Inside a robot's base, an upright wall across the tray carries the front ends of two bars that hold a lamp tower. Design that wall, 50 a year. Datum: middle of its front face on the tray; x right, y rear, z up.

Each bar ends in an M5 thread at x = ±28.3, z = 127, and a 16 x 3.5 tenon centred at x = −26.3 and 30.3, z = 120.25. A bar end pushes up or down with 530 N, or both together with 566 N.

Tray: M5 from below at x = ±35, ±105 and ±198, y = 13. Shelf behind: M4 at x = ±138, z = 97. Motors pass through at |x| 134–176, up to z = 47, and drop out downward. M4 earth studs: x = −160, −173, −186 and 186, z = 94. Cable grommet: 18 mm hole at (−150, 71).

Room: a battery 2 mm ahead; tyres 3 mm ahead at |x| 185–213, up to z = 78, whose wells this wall closes at the rear; the deck at z = 134.5; |x| 216, or 208 above z = 88.

The bars load this wall in its own plane, where thin sheet is strong. I make it from 2 mm S235 steel, laser-cut, folded and zinc-plated.

The tenons fit slots with 0.25 mm of play, just below the 5.5 mm screw holes. A 96 mm wide neck rises to the deck only where the bars need it.

A foot folded to the rear, 254 mm long and 22 mm wide, takes four clinch nuts. With 566 N acting 12 mm from the screws it sees 566 x 12 / (254 x 2² / 6) = 40 MPa, far below the yield point of 235.

Over each motor is an arch from |x| = 130 to 182 and up to z = 52, open at the bottom so that the motor can drop out. It leaves 4 to 6 mm round the motor. Outside the arch a leg runs down to its own folded toe and the outer M5 screw. All folds go rearward, which keeps the front flat for the battery.

The model, in build123d:

```python
"""Front bridge. Its legs stand on the tray and shut the wheel wells behind the tyres.
The finished part's origin is the brief's datum. Among the sizes below, heights count from the ground, 24 under it, and BRIDGE_SCREW_Y from the robot's middle, 54 behind it."""

import math
from build123d import *

DECK_Z = 160
DECK_T = 1.5
BOLT_CIRCLE = 80
TRAY_Z = 22
TRAY_T = 2
BRIDGE_Y, BRIDGE_T, BRIDGE_FOOT, BRIDGE_FOOT_L, NECK_L = 54, 2, 22, 254, 96
FRONT_WEB_X = 202
WEB_Z = 130
ARM_X = 214
ARM_Z = 108
FRONT_ARCH = (130, 182, 76)
BRIDGE_SCREW_Y = 41
BRIDGE_SCREWS = (-105, -35, 35, 105)
FRONT_TOE_SCREW = 198
BEARER_W, BEARER_H, BEARER_SIDE = 16, 16, 6  # two bars from web to web carry the tower; their threads lie so far from their left side
TENON_T = 3.5
TENON_PLAY = 0.25
BEARER_SCREW_DROP = 7.5
SHELF_SCREW = (138, 121)
WEB_GROMMET_AT = (-150, 95)
GROMMET_HOLE = 18
FLOOR_Z = TRAY_Z + TRAY_T
BEARER_TOP = DECK_Z - DECK_T
FRONT_EARTH_Z = 118
FRONT_EARTHS = {"front": -160, "deck": -173, "left": -186, "right": 186}
CLEAR = {3: 3.4, 4: 4.5, 5: 5.5, 6: 6.6}
CLINCH = {3: (4.2, 6.3, 1.5), 4: (5.4, 7.9, 2), 5: (6.4, 8.7, 2)}  # hole, body, height


def polar(r, angle, aside=0):
    c, s = math.cos(math.radians(angle)), math.sin(math.radians(angle))
    return r * c - aside * s, r * s + aside * c


FRONT_TOE_HOLES = [(s * FRONT_TOE_SCREW, -BRIDGE_SCREW_Y) for s in (1, -1)]
TOWER_HOLES = [polar(BOLT_CIRCLE / 2, angle) for angle in (225, 315, 45, 135)]
BEARER_XS = [x for x, _ in TOWER_HOLES[:2]]
SHELF_HOLES = [(s * SHELF_SCREW[0], SHELF_SCREW[1]) for s in (-1, 1)]
NECK_HOLES = [(x, BEARER_TOP - BEARER_SCREW_DROP) for x in BEARER_XS]


def bent(t, *corners):
    """The section of a sheet along its mid-line; every bend has an inside radius of one thickness."""
    points = [Vector(*corner) for corner in corners]
    normals = [Vector(a.Y - b.Y, b.X - a.X).normalized() for a, b in zip(points, points[1:])]
    mitres = [(a + b) * (t / 2 / (1 + a.dot(b))) for a, b in zip(normals[:1] + normals, normals + normals[-1:])]
    left, right = ([p + m * side for p, m in zip(points, mitres)] for side in (1, -1))
    with BuildSketch() as section:
        Polygon(*right, *left[::-1], align=None)
        for k in range(1, len(points) - 1):
            inside, outside = (left[k], right[k]) if normals[k - 1].cross(normals[k]).Z > 0 else (right[k], left[k])
            fillet(section.vertices().sort_by_distance(inside)[0], t)
            fillet(section.vertices().sort_by_distance(outside)[0], 2 * t)
    return section.sketch


def circles(places, d):
    with BuildSketch() as holes:
        with Locations(*places):
            Circle(d / 2)
    return holes.sketch


def corners_at(outline, *places):
    return [outline.vertices().sort_by_distance((*place, 0))[0] for place in places]


def bridge(arch, web_x, toe_to, toes, toe_holes, toe_d, hand, *holes):
    """A wall across the tray whose neck carries one end of both tower bearers; at each end an arch leads to a leg.
    Its outside is y = 0. The foot points to +Y, the toes (from, to) reach to y = toe_to. hand: 1 in front, -1 behind. holes: (places in the web, diameter)."""
    t, (arch_x, leg_x, arch_z) = BRIDGE_T, arch
    web, low, neck = Plane.XZ.shift_origin((0, 0, -FLOOR_Z)), FLOOR_Z + 3 * t, NECK_L / 2
    half = [(arch_x, low), (arch_x, arch_z), (leg_x, arch_z), (leg_x, low), (ARM_X, low), (ARM_X, ARM_Z), (web_x, ARM_Z), (web_x, WEB_Z), (neck, WEB_Z), (neck, BEARER_TOP)]
    with BuildPart() as part:
        with BuildSketch(web) as outline:
            Polygon(*half, *[(-x, z) for x, z in half[::-1]], align=None)
            fillet(corners_at(outline.sketch_local, *[(s * x, z) for s in (-1, 1) for x, z in (half[1], half[2], half[5], half[7], half[8], half[9])]), 5)
            for places, d in ((SHELF_HOLES, CLEAR[4]), (NECK_HOLES, CLEAR[5]), *holes):
                add(circles(places, d), mode=Mode.SUBTRACT)
            with Locations(*[(hand * (x - BEARER_SIDE + BEARER_W / 2), BEARER_TOP - BEARER_H + TENON_T / 2) for x in BEARER_XS]):
                Rectangle(BEARER_W + TENON_PLAY, TENON_T + TENON_PLAY, mode=Mode.SUBTRACT)
        extrude(amount=-t)
        extrude(Plane.YZ * bent(t, (BRIDGE_FOOT, t / 2), (t / 2, t / 2), (t / 2, 3 * t)), BRIDGE_FOOT_L / 2, both=True)
        toe = bent(t, (toe_to, t / 2), (t / 2, t / 2), (t / 2, 3 * t))
        for start, end in toes:
            for s in (-1, 1):
                extrude(Plane.YZ.offset(s * start) * toe, end - start, dir=(s, 0, 0))
        with BuildSketch():
            add(circles([(x, BRIDGE_Y - BRIDGE_SCREW_Y) for x in BRIDGE_SCREWS], CLINCH[5][0]))
            add(circles([(x, BRIDGE_Y + y) for x, y in toe_holes], toe_d))
        extrude(amount=t, mode=Mode.SUBTRACT)
    return part.part


studs = [(x, FRONT_EARTH_Z) for x in FRONT_EARTHS.values()]

result = bridge(FRONT_ARCH, FRONT_WEB_X, BRIDGE_FOOT, [(FRONT_ARCH[1], ARM_X)], FRONT_TOE_HOLES, CLINCH[5][0], 1, (studs, 4), ([WEB_GROMMET_AT], GROMMET_HOLE))
```
